A tag reader on the front of a rail cart looks down at tags in the workshop floor. It needs a bracket on the cart's front wall. Heights count from the workshop floor, distances from the wall's face and from the reader's centre line.

- Reader: 68 mm wide, 50 mm deep, 30 mm high, 160 g. It hangs by four M4 screws from above, 48 mm apart across and 32 mm apart in depth.
- Its middle is 47 mm from the wall and its underside about 60 mm above the floor.
- Wall: two M4 threads at height 76, 22 mm to each side.
- The box's floor plate stands 6 mm out from the wall, with its top at height 62.
- The next sensor's bracket begins 40 mm to one side.
- Things dropped from the cart should not land on the reader. Hands come near when the floor is swept.
- 30 a year.

Two legs at a right angle do the job, so this is one piece of S235 sheet, laser-cut and bent once; no tool has to be made for 30 a year.

The upper leg lies over the reader like a roof. It runs 75 mm out from the wall, 3 mm past the reader, and is 74 mm wide, 3 mm more than the reader on each side and 3 mm short of the next bracket. Its top is 95 mm above the floor. With 4 mm of sheet and 30 mm of reader, the underside comes to 61 mm.

The other leg drops 31 mm down the wall and ends 2 mm above the floor plate. Its two holes lie 19 mm below the top, well clear of the bend, which has a 4 mm inside radius. All six holes are 4.5 mm for M4.

For 160 g, 4 mm sheet is far stronger than needed, but it also stands up to a kick. Tumbling takes off the sharp edges before painting.

The part in OpenSCAD (millimetres):

```openscad
/*
Reader bracket.

The origin lies on the wall's face, level with the bracket's top and on the reader's centre line; x runs out from the wall, y down it, z along it.
The constants keep the cart's own zero: there the floor is at height 15, the wall's face at y = 15 and the reader's centre line at x = 92.
*/

$fn = 96;
eps = 0.01;

FLANGE_H = 15;  // of the wheels
RAIL = FLANGE_H;  // level of the rail heads
SHEET = 4;
CLEAR_HOLE = [[3, 3.2], [4, 4.5], [6, 6.6], [8, 9], [10, 11], [12, 13.5], [16, 17.5]];
INSET = 15;
FRONT_GLANDS = [[15, RAIL + 100], [153, RAIL + 76]];  // M12 x 1.5: tag reader, reverse end switch
BRACKET_TOP = RAIL + 95;
BRACKET_DROP = 31;
BRACKET_SCREW_Z = FRONT_GLANDS[1][1];
READER_X = 92;
READER_BRACKET = [74, 75];
READER_Y = -32;
BRACKET_SCREW_X = [READER_X - 22, READER_X + 22];
READER_SCREWS = [for (x = [-24, 24], y = [-16, 16]) [x, y]];

function arc(c, r, from, step) =
    [for (i = [0 : $fn / 4]) c + r * [cos(from + i * step), sin(from + i * step)]];

// Sheet bent square about z with an inside radius of one thickness; holes are [along the leg, z, diameter].
module bent_angle(leg_x, leg_y, width, t, holes_x, holes_y) {
    bend = [2 * t, 2 * t];
    step = 360 / $fn;
    difference() {
        linear_extrude(height = width, center = true)
            polygon(concat(
                [[leg_x, 0], [leg_x, t]],
                arc(bend, t, 270, -step),
                [[t, leg_y], [0, leg_y]],
                arc(bend, 2 * t, 180, step)
            ));
        for (h = holes_x)
            translate([h[0], -eps, h[1]])
                rotate([-90, 0, 0])
                    cylinder(d = h[2], h = t + 2 * eps);
        for (h = holes_y)
            translate([-eps, h[0], h[1]])
                rotate([0, 90, 0])
                    cylinder(d = h[2], h = t + 2 * eps);
    }
}

bent_angle(READER_BRACKET[1], BRACKET_DROP, READER_BRACKET[0], SHEET,
           [for (s = READER_SCREWS) [INSET - READER_Y - s[1], s[0], lookup(4, CLEAR_HOLE)]],
           [for (x = BRACKET_SCREW_X) [BRACKET_TOP - BRACKET_SCREW_Z, x - READER_X, lookup(4, CLEAR_HOLE)]]);
```
